Design the left half of the fork at the top of a scissor arm. Datum: the arm's centre pivot and the middle plane of its 18 mm blade; x toward the top, y outward, z square to the arm.

The blade ends in a point through (198, 30), (247, 0) and (215, -27) in x and z, its tip rounded at 9 mm radius. Dowels of 6 mm stand 11 mm out of it at (160, 0) and (217, 0). M6 screws come through it from the far side at (231, 0), (208, 14) and (208, -12), and reach 11 mm past its face.

At x 317.5 a 12 mm pin carries a sliding block that reaches y 50.85 and, with its carriage, runs 66 mm from the pin along the platform, toward the arm's centre; the bush is 14 mm outside with a 1 mm flange. The platform passes 19 mm above the pin while the arm swings from 13 to 67 degrees. If the lift overruns when folded, the other arm's surface comes up to z -15 at x 112, -22 at 128 and -29 at 144.

Loads at the pin: 200 N vertical, 170 N sideways. Yearly need: 60.

The piece has to step from the blade's face at y 9 out past the sliding block. I mill it from one block of 6061, with the flare cut from above and the seat, bush and dowel holes from the inner side in one set-up, so that the pin lies true to the blade.

It flares from y 10 at x 128 to y 66 at about x 221. Beyond the blade's end only a 14 mm prong remains, from y 52 to 66. It stands out about 76 mm, so 170 N sideways makes 13 N m, or 7 MPa at its root.

The tip tapers to a 16 mm radius round the pin, 3 mm less than the platform allows. At full depth it would strike the platform when folded.

The lower inner corner slopes from z -20 at x 128 to -27 at x 144, and keeps about 2 mm from the other arm in an overrun.

The seat has three M6 threads, 14 mm deep, and two reamed dowel holes, 13 mm deep.

The model, in FreeCAD:

```python
"""Left cheek. It is drawn on the negative side of y: outward is -y here."""

import math
import FreeCAD as App
import Part
from FreeCAD import Vector

LEFT = Vector(0, 1, 0)
PITCH = {3: 0.5, 4: 0.7, 5: 0.8, 6: 1, 8: 1.25, 10: 1.5}
CORE = {3: 2.5, 4: 3.3, 5: 4.2, 6: 5, 8: 6.8}
LEAD_IN = 0.5
ARM = 317.5
ARM_HALF, TIP_R, TAPER_FROM, TAPER_R, PRONG, ARM_CHAMFER = 30, 16, 255, 200, 14, 1.5
FORK_LOW = 66
BLADE_HALF = 9
BLADE_UNDER = 27
CHEEK_FROM = 128
CHEEK_KNEE = (205, 50)
CHEEK_LAND = 1
CHEEK_HEEL = (16, 7)  # clears the other arm when the lift overruns as it folds
BOSS = [(198, ARM_HALF), (247, 0, 9), (215, -BLADE_UNDER)]
CHEEK_SCREWS = [(231, 0), (208, 14), (208, -12)]
CHEEK_DOWELS = [(160, 0), (217, 0)]
DOWEL_DEEP = 13
DOWEL_FREE = 6.05


def rounded(points):
    """A polygon; a third number rounds that corner."""
    corners = [Vector(p[0], p[1], 0) for p in points]
    arcs, ends = [], []
    for i, p in enumerate(points):
        corner = corners[i]
        if len(p) < 3:
            arcs.append(None)
            ends.append((corner, corner))
            continue
        r = p[2]
        u = (corners[i - 1] - corner).normalize()
        v = (corners[(i + 1) % len(corners)] - corner).normalize()
        half = u.getAngle(v) / 2
        run = r / math.tan(half)
        start, end = corner + u * run, corner + v * run
        middle = corner + (u + v).normalize() * (r / math.sin(half) - r)
        arcs.append(Part.Arc(start, middle, end).toShape())
        ends.append((start, end))
    edges = []
    for i, arc in enumerate(arcs):
        if arc:
            edges.append(arc)
        edges.append(Part.LineSegment(ends[i][1], ends[(i + 1) % len(ends)][0]).toShape())
    return Part.Face(Part.Wire(edges))


def upright(points):
    """A rounded polygon in the XZ plane."""
    return rounded(points).rotated(Vector(0, 0, 0), Vector(1, 0, 0), 90)


def drill(shape, spots, way, d, depth, lead=0):
    """Holes from the spots into a face that looks along way."""
    for p in spots:
        shape = shape.cut(Part.makeCylinder(d / 2, depth, p, way * -1))
        if lead:
            shape = shape.cut(Part.makeCone(d / 2 + lead, d / 2, lead, p, way * -1))
    return shape


def tap(shape, spots, way, m, depth):
    """Blind threads, with the tap drill three pitches deeper."""
    shape = drill(shape, spots, way, m, depth)
    return drill(shape, spots, way, CORE[m], depth + 3 * PITCH[m])


def pivot_bore(shape, x, z, d, outer, inner):
    """A reamed hole along y, with a lead-in at each mouth."""
    shape = drill(shape, [Vector(x, -outer, z)], Vector(0, -1, 0), d, outer - inner, LEAD_IN)
    return shape.cut(Part.makeCone(d / 2 + LEAD_IN, d / 2, LEAD_IN, Vector(x, -inner, z), Vector(0, -1, 0)))


def tip(top, under):
    """The corners of an arm's tapering end, which is round about its pivot."""
    def nose(half):
        lean = math.atan2(half, ARM - TAPER_FROM) - math.asin(TIP_R / math.hypot(half, ARM - TAPER_FROM))
        return half - (ARM + TIP_R - TAPER_FROM) * math.tan(lean)
    r = TIP_R - 0.5
    return [(TAPER_FROM, top, TAPER_R), (ARM + TIP_R, nose(top), r), (ARM + TIP_R, -nose(under), r), (TAPER_FROM, -under, TAPER_R)]


REACH = ARM + TIP_R + 1


def chamfered(outline, half):
    """An outline drawn outward, with a chamfer round its outer face."""
    slab = outline.extrude(Vector(0, -half, 0))
    rim = [e for e in slab.Edges if abs(e.CenterOfMass.y + half) < 0.001]
    return slab.makeChamfer(ARM_CHAMFER, rim)


def cheek():
    """One half of the inner arm's upper fork."""
    flare = [(CHEEK_FROM, -BLADE_HALF), (CHEEK_FROM, -BLADE_HALF - CHEEK_LAND), (CHEEK_KNEE[0], -FORK_LOW, CHEEK_KNEE[1]), (REACH, -FORK_LOW), (REACH, -BLADE_HALF)]
    heel = [(CHEEK_FROM + CHEEK_HEEL[0], -BLADE_UNDER), (CHEEK_FROM - CHEEK_HEEL[0], 2 * CHEEK_HEEL[1] - BLADE_UNDER)]
    shape = rounded(flare).translated(Vector(0, 0, -ARM_HALF)).extrude(Vector(0, 0, 2 * ARM_HALF))
    outline = upright([*heel, (CHEEK_FROM - CHEEK_HEEL[0], ARM_HALF), *tip(ARM_HALF, BLADE_UNDER)])
    shape = shape.common(chamfered(outline, FORK_LOW))
    gap = upright([*BOSS, (REACH, -BLADE_UNDER), (REACH, ARM_HALF)])
    shape = shape.cut(gap.extrude(Vector(0, PRONG - FORK_LOW, 0))).removeSplitter()
    shape = pivot_bore(shape, ARM, 0, 14, FORK_LOW, FORK_LOW - PRONG)
    dowels = [Vector(x, -BLADE_HALF, z) for x, z in CHEEK_DOWELS]
    shape = drill(shape, dowels, LEFT, DOWEL_FREE, DOWEL_DEEP, LEAD_IN)
    return drill(shape, dowels, LEFT, 5.8, DOWEL_DEEP + 1)


part = cheek()
part = tap(part, [Vector(x, -BLADE_HALF, z) for x, z in CHEEK_SCREWS], LEFT, 6, 14)

result = part.removeSplitter()
Part.show(result)
```
